This flange carries a 19 kg gearmotor on the user's machine; 1,500 are needed a year. Measured from the end of the gearbox neck, the machine's face lies 8 mm ahead and takes a 120 mm round flange with an 80 j6 spigot 3 mm high and four 7 mm holes on a 100 mm circle, at 45°. The neck offers a pilot 79.98 mm across and 2.2 mm long, six M6 threads 13 mm deep on a 65 mm circle from 0°, and a 5 mm dowel on that circle at 30°, standing 7 mm out. A 35 mm shaft collar turns in the middle, and a 52 mm shaft seal sits 1 mm inside the neck and must not creep out. The joint takes 160 N m, a 2,000 N side pull 25 mm ahead of the machine's face, and the unit's weight acting about 200 mm behind that face.

Six screws on a 65 mm circle share 160 N m as 160 / (6 × 0.0325) = 820 N each. The side pull and the weight, about 2,190 N together, add up to 365 N at a screw. Friction of 0.15 carries these 1,185 N at about 7.9 kN of clamping per screw, and an M6 screw of class 8.8 gives about 9 kN at 10 N m. The heads must not touch the machine, so they sink 6.5 mm from the spigot's end and leave 4.5 mm of iron beneath.

Grey iron is sand cast as a stepped ring and turned on both sides. A recess 80 mm across and 2 mm deep centres on the pilot. The pilot is 2.2 mm long, so the flange seats on the neck's end and not on the shoulder behind. The dowel gets a radial slot of 6 x 5.02 mm: it fixes the angle without fighting the pilot.

The 46 mm bore clears the collar by 5.5 mm all round, yet covers the rim of the 52 mm seal and holds it in. The rim keeps its casting draft because nothing locates on it.

The part in build123d (millimetres):

```python
"""Output flange.

Z runs along the shaft, and a station is a Z: the neck's end lies at -161, and the machine's face ahead of it at -169.
"""

import functools
import math
from build123d import *

IRON_STOCK = 2.5
DRAFT = 1.7
IRON_FILLET = 2
EDGE = 0.5  # lead-in chamfer and edge break
SPIGOT_PLAY = 0.02
CLEARANCE = {3: 3.4, 4: 4.5, 5: 5.5, 6: 6.6, 8: 9}
COUNTERBORE = {5: 10, 6: 11}
DOWEL_D = 5
DOWEL_SLOT_L, DOWEL_SLOT_W = 6, DOWEL_D + SPIGOT_PLAY  # a pilot or a first dowel centres a piece, and a dowel in this slot clocks it
NECK_END = -161
FLANGE_D, FLANGE_FACE, FLANGE_BACK, FLANGE_BORE = 120, -169, -159, 46
SPIGOT_D, SPIGOT_H, FLANGE_PCD, FLANGE_HOLE = 80, 3, 100, 7
NECK_PCD = 65
NECK_SCREWS = 6
NECK_GRIP = 4.5
UP, DOWN = (Align.CENTER, Align.CENTER, Align.MIN), (Align.CENTER, Align.CENTER, Align.MAX)
FLIP = Rot(180, 0, 0)


def slope(length, angle=DRAFT):
    return length * math.tan(math.radians(angle))


def around(radius, count, start=0):
    """Points on a bolt circle."""
    return [(radius * math.cos(a), radius * math.sin(a)) for a in (math.radians(start + 360 * k / count) for k in range(count))]


FLANGE_HOLES, NECK_HOLES, NECK_DOWEL = around(FLANGE_PCD / 2, 4, 45), around(NECK_PCD / 2, NECK_SCREWS), around(NECK_PCD / 2, 1, 30)[0]


def at(points, station, turn=Location()):
    return [Pos(x, y, station) * turn for x, y in points]


def stepped(start, rows, inside=False):
    """Outline (radius, station) of a run of diameters, with a chamfer on each outside corner."""
    points, way = [], 1 if inside else -1
    for k, (d, end, edge) in enumerate(rows):
        steps = [way * (rows[n][0] - d) / 2 if 0 <= n < len(rows) else d for n in (k - 1, k + 1)]
        first, last = (min(edge, step) if step > 0.2 else 0 for step in steps)
        points += [(d / 2 + way * first, start), (d / 2, start + first), (d / 2, end - last), (d / 2 + way * last, end)]
        start = end
    return [p for k, p in enumerate(points) if k == 0 or math.dist(p, points[k - 1]) > 1e-6]


def half_section(points):
    """A closed outline (radius, station) to revolve."""
    with BuildSketch(Plane.XZ) as section:
        with BuildLine():
            Polyline(*points, close=True)
        make_face()
    return section.sketch


def to_axis(line):
    return half_section([(0, line[0][1]), *line, (0, line[-1][1])])


def round_corners(builder, *corners):
    """The round edges at these places (radius, station)."""
    return builder.edges().filter_by(GeomType.CIRCLE).filter_by(lambda e: any(math.dist(c, (e.radius, e.arc_center.Z)) < 0.01 for c in corners))


@functools.cache
def counterbored(d, seat):
    """A screw's way down from z = 0, with its head's seat so deep."""
    with BuildPart() as hole:
        Cylinder(COUNTERBORE[d] / 2, seat, align=DOWN)
        Cylinder(CLEARANCE[d] / 2, seat + 15, align=DOWN)
    return hole.part


def dowel_slot(centring, dowel, station):
    """It points at the hole or pilot that centres the piece, and takes up the scatter of their distance."""
    with BuildSketch(Plane.XY.offset(station)) as slot:
        with Locations(dowel):
            SlotOverall(DOWEL_SLOT_L, DOWEL_SLOT_W, rotation=math.degrees(math.atan2(dowel[1] - centring[1], dowel[0] - centring[0])))
    return slot.sketch


def flange_radius(station):
    """The rim keeps its draft, and has its size in the middle."""
    return FLANGE_D / 2 + slope(station - (FLANGE_FACE + FLANGE_BACK) / 2)


@functools.cache
def output_flange_casting():
    back, face, front = FLANGE_BACK + IRON_STOCK, FLANGE_FACE - IRON_STOCK, FLANGE_FACE - SPIGOT_H - IRON_STOCK
    boss, cored = SPIGOT_D / 2 + IRON_STOCK, FLANGE_BORE / 2 - IRON_STOCK
    with BuildPart() as casting:
        revolve(half_section([(cored - 0.7, back), (flange_radius(back), back), (flange_radius(face), face), (boss + 1, face), (boss, front), (cored, front)]), Axis.Z)
        fillet(round_corners(casting, (boss + 1, face)), IRON_FILLET)
    return casting.part


SPIGOT_LINE = stepped(FLANGE_FACE - SPIGOT_H, [(SPIGOT_D, FLANGE_FACE, EDGE), (FLANGE_D, FLANGE_BACK, 0)])[:3]
FACE_BREAK, BACK_BREAK = ([(flange_radius(z) - EDGE, z), (flange_radius(z) + EDGE, z + way * 2 * EDGE)] for z, way in ((FLANGE_FACE, 1), (FLANGE_BACK, -1)))  # the rim's chamfers
FLANGE_BORE_ROWS = [(FLANGE_BORE, NECK_END, EDGE), (SPIGOT_D, FLANGE_BACK, EDGE)]

casting = output_flange_casting()
with BuildPart() as flange:
    add(casting)
    revolve(to_axis(SPIGOT_LINE + FACE_BREAK + BACK_BREAK[::-1]), Axis.Z, mode=Mode.INTERSECT)
    revolve(to_axis(stepped(FLANGE_FACE - SPIGOT_H, FLANGE_BORE_ROWS, True)), Axis.Z, mode=Mode.SUBTRACT)
    with Locations(*at(FLANGE_HOLES, FLANGE_FACE)):
        Cylinder(FLANGE_HOLE / 2, FLANGE_BACK - FLANGE_FACE, align=UP, mode=Mode.SUBTRACT)
    with Locations(*at(NECK_HOLES, FLANGE_FACE - SPIGOT_H, FLIP)):
        add(counterbored(6, NECK_END - NECK_GRIP - FLANGE_FACE + SPIGOT_H), mode=Mode.SUBTRACT)
    for points, station, d in ((FLANGE_HOLES, FLANGE_FACE, FLANGE_HOLE), (NECK_HOLES, FLANGE_FACE - SPIGOT_H, COUNTERBORE[6])):
        with Locations(*at(points, station)):
            Cone(d / 2 + EDGE, d / 2 - EDGE, 2 * EDGE, align=UP, mode=Mode.SUBTRACT)
    extrude(dowel_slot((0, 0), NECK_DOWEL, FLANGE_FACE - SPIGOT_H), NECK_END - FLANGE_FACE + SPIGOT_H, mode=Mode.SUBTRACT)

result = flange.part
```
